A hovering kite lands nose up on a perch. Two nylon shoes, one on each half of the wing, come to rest on a panel each and slide down it as the kite settles. This is that panel.

Datum: the panel's top edge and a vertical line 85 mm inboard of the shoe's normal path.

- The shoe is 16 mm wide and ends up reaching from 28 mm above the top edge to 144 mm below it. It may arrive 130 mm to either side.
- It presses with up to 600 N and must not catch on a side edge or a screw head.
- Behind the panel, level plates 6 mm thick support it at the top edge and at 174 and 554 mm below. Upright plates stand 200 mm inboard and 534 mm outboard. They can be cut to any curve.
- Rain, sun and repeated rubbing.
- Eight a year.

The shoe must slide and never catch, so the panel is one sheet with no holes, welded from behind to its plates. It is 3 mm S235, rolled to an outside radius of 1,500 mm and painted smooth. The face bulges toward the kite. It falls back about 15 mm at the inboard edge and 104 mm at the outboard one, so a shoe that arrives off its path still meets a face and not an edge.

It spans 760 mm across and 580 mm down, which covers all the supports. The shoe rests between the top plate and the next, 168 mm apart. As a strip as wide as that span, the sheet sees 600 N × 168 / 4 / (168 × 3² / 6) = 100 MPa.

A single curve needs only plate rolls. A doubly curved panel would need a press tool, which eight a year don't pay for.

The part in FreeCAD (millimetres):

```python
"""Perch panel, lying on its face: x runs along its height, y outboard and z to its back.

The origin is a corner of the face on the inboard edge, 210 inboard of the brief's vertical line.
The top edge is at x = 580 for one half of the wing; for the other the same panel is turned end for end, with its top edge at x = 0.
"""

import math
import FreeCAD as App
import Part
from FreeCAD import Vector

PANEL_R = 1500
PANEL_T = 3
PANEL_IN = 490
PANEL_OUT = 1250
PANEL_FOOT = -880
PANEL_X = 700
PANEL_TOP = -300


def on_arc(radius, angle):
    """Point in the plane x = 0, at an angle in degrees from the inboard edge about the panel's axis."""
    a = math.radians(angle)
    return Vector(0, radius * math.sin(a), PANEL_R - radius * math.cos(a))


PANEL_ANGLES = [math.degrees(math.asin((x - PANEL_X) / PANEL_R)) for x in (PANEL_IN, PANEL_OUT)]

sweep = PANEL_ANGLES[1] - PANEL_ANGLES[0]
under = [on_arc(PANEL_R, a) for a in (0, sweep / 2, sweep)]
over = [on_arc(PANEL_R - PANEL_T, a) for a in (sweep, sweep / 2, 0)]

profile = Part.Wire([
    Part.Arc(*under).toShape(),
    Part.LineSegment(under[-1], over[0]).toShape(),
    Part.Arc(*over).toShape(),
    Part.LineSegment(over[-1], under[0]).toShape(),
])

result = Part.Face(profile).extrude(Vector(PANEL_TOP - PANEL_FOOT, 0, 0))
Part.show(result)
```
